Body of a magnetic rack for 24-well plates. Datum: centre of the footprint, Z0 on the bench.

- Plate: 127.76 x 85.48 mm ±0.25, corners R1.6 or more; skirt stands at Z13.5; within 0.5 mm of centre per axis. Leave 90 mm (long sides) and 50 mm (short) open for a gripper.
- 24 brittle ring magnets, 15.9 mm diameter, 8 high, undersides at Z9, at X ±9, ±27, ±45 and Y ±9, ±27. Epoxy film 0.2 mm. Each: up to 19 N sideways, 28 N down, 100 N up.
- Steel plate 112 x 76 x 3, corners R5.5, top at Z7.8, with M2 x 6 screws from below at (±36, ±18).
- Robot nests: same footprint, walls 6 mm high, centres 132.5 x 90.5 apart.
- 100 N push on whatever locates the plate.
- 4 to 80 °C, 70% ethanol; lasting strong colour; under 280 g.
- 400 a year.

The mass limit and the colour point to aluminium 6061-T6, anodised. At 400 a year it is milled from plate, with no casting tool to pay for.

Four corner guides leave the sides open. They form a 128.3 x 86.1 mm nest, so the smallest plate sits at most 0.44 mm off centre. Nest spacing limits them to 2 mm thick; at 12 mm high, a 100 N push bends a leg to about 144 MPa, roughly half of yield. The root inside is R0.2, so a centred skirt stands within 0.01 mm of the deck.

Each seat has three steps. A 16 mm pilot takes the side force, a 1 mm ledge sets the height, and a 16.3 mm bore with a 0.2 mm recess below leaves room for epoxy. A 1 mm floor separates magnet and steel.

The foot is 6.1 mm high to clear the nest walls. Its 113 x 77 mm pocket leaves 0.5 mm round the steel. The tapped holes are blind and stand between seats, with 1.3 mm of deck above the drilling.

The part in CadQuery (millimetres):

```python
"""Deck."""

import math
import cadquery as cq

PITCH, COLUMNS, ROWS = 18, 6, 4
NEST_L, NEST_W = 128.3, 86.1
NEST_R = 1.6  # takes the standard's sharpest plate corner and a 3 mm cutter
FLOOR_R = 0.2  # root inside the nest: less than the plate's play, so that its skirt stands on the flat deck
LEAD_H, LEAD_ANGLE, LEAD_R = 2.5, 14, 2  # lead-in at the guides' tops
WALL, GUIDE_H = 2, 12  # the outline stays inside a robot deck's pitch of 132.5 x 90.5
LEG, LEG_ANGLE = 14.5, 12  # length at the root, lean of the end
SHOULDER_R, ROOT_R, LIP_R = 2, 1, 0.4
FOOT_L, FOOT_W, FOOT_R = 127.76, 85.48, 3.2
FOOT_H, FOOT_CHAMFER = 6.1, 0.4  # as high as the medium flange of ANSI/SLAS 3-2004
DECK_L, DECK_W = NEST_L + 2 * WALL, NEST_W + 2 * WALL
DECK_T, CORNER_R, EDGE_R = 7.4, 3.5, 1
DECK_Z = FOOT_H + DECK_T
TOP_Z = DECK_Z + GUIDE_H
MAGNET_D = 15.9
MAGNET_PROUD = 3.5
MAGNET_H = 8
GLUE_LINE = 0.2  # clear flexible epoxy; also seals the foot of the bore
PILOT_D, PILOT_H, LEDGE_D = 16, 1, 14
SEAT_D, SEAT_CHAMFER = MAGNET_D + 2 * GLUE_LINE, 0.2
SEAT_DEPTH = MAGNET_H - MAGNET_PROUD
SEAT_Z = DECK_Z - SEAT_DEPTH
BACK_L = 112
BACK_W = 76
BACK_R = 5.5
BACK_GAP, SEAT_FLOOR = 0.5, 1
POCKET_L, POCKET_W, POCKET_R = BACK_L + 2 * BACK_GAP, BACK_W + 2 * BACK_GAP, BACK_R + BACK_GAP
POCKET_Z = SEAT_Z - GLUE_LINE - SEAT_FLOOR
SCREW_D = 2
SCREW_PITCH = 0.4
TAP_DEPTH, DRILL_DEPTH = 3.7, 4.4


def rounded_rect(length, width, radius):
    return cq.Sketch().rect(length, width).vertices().fillet(radius)


def level(z):
    return cq.Workplane("XY", origin=(0, 0, z))


def arcs_at(part, z, n):
    """The arcs at one height, nth radius from the smallest. A blend that starts on an arc runs on along its tangent edges."""
    arcs = part.edges("%CIRCLE").filter(
        lambda e: abs(e.startPoint().z - z) < 0.01 and abs(e.Center().z - z) < 0.01
    )
    return arcs.edges(cq.selectors.RadiusNthSelector(n))


# Body, up to the guides' tops
deck = level(FOOT_H).placeSketch(rounded_rect(DECK_L, DECK_W, CORNER_R)).extrude(TOP_Z - FOOT_H)

# Nest and its lead-in
nest = rounded_rect(NEST_L, NEST_W, NEST_R)
deck = deck.cut(level(TOP_Z - LEAD_H).placeSketch(nest).extrude(LEAD_H - GUIDE_H))
deck = deck.cut(level(TOP_Z - LEAD_H).placeSketch(nest).extrude(LEAD_H, taper=-LEAD_ANGLE))
deck = arcs_at(deck, TOP_Z - LEAD_H, 0).fillet(LEAD_R)

# Gaps for fingers or a gripper, which leave the four guides
for plane, side in (("XZ", DECK_L), ("YZ", DECK_W)):
    root = side / 2 - LEG
    top = root + GUIDE_H * math.tan(math.radians(LEG_ANGLE))
    gap = (
        cq.Workplane(plane)
        .polyline([(-root, DECK_Z), (root, DECK_Z), (top, TOP_Z), (-top, TOP_Z)])
        .close()
        .extrude(DECK_L, both=True)
    )
    deck = deck.cut(gap)
deck = deck.edges(">Z").filter(lambda e: e.Length() < WALL).fillet(SHOULDER_R)

# Blends: the guides' inner lips, their roots, then the outer edges above and below
deck = arcs_at(deck, TOP_Z, 0).fillet(LIP_R)
deck = arcs_at(deck, DECK_Z, -1).fillet(ROOT_R)
deck = arcs_at(deck, TOP_Z, -1).add(arcs_at(deck, FOOT_H, 0)).fillet(EDGE_R)

# Relief for the plate's skirt, which cuts the root blends back inside the nest
relief = level(DECK_Z).placeSketch(nest).extrude(2 * ROOT_R).faces("<Z").edges().fillet(FLOOR_R)
deck = deck.cut(relief)

# Foot, and the pocket for the backing plate
deck = deck.union(level(0).placeSketch(rounded_rect(FOOT_L, FOOT_W, FOOT_R)).extrude(FOOT_H))
deck = deck.cut(level(0).placeSketch(rounded_rect(POCKET_L, POCKET_W, POCKET_R)).extrude(POCKET_Z))
deck = deck.faces("<Z").edges().chamfer(FOOT_CHAMFER)

# Blind tapped holes
for d, depth in ((SCREW_D, TAP_DEPTH), (SCREW_D - SCREW_PITCH, DRILL_DEPTH)):
    deck = deck.cut(level(POCKET_Z).rarray(4 * PITCH, 2 * PITCH, 2, 2).circle(d / 2).extrude(depth))

# Seats: glue band, pilot, and the glue pocket inside the ledge
for d, depth in ((SEAT_D, SEAT_DEPTH - PILOT_H), (PILOT_D, SEAT_DEPTH), (LEDGE_D, SEAT_DEPTH + GLUE_LINE)):
    deck = deck.cut(level(DECK_Z).rarray(PITCH, PITCH, COLUMNS, ROWS).circle(d / 2).extrude(-depth))
deck = arcs_at(deck, DECK_Z, -1).chamfer(SEAT_CHAMFER)

result = deck
```
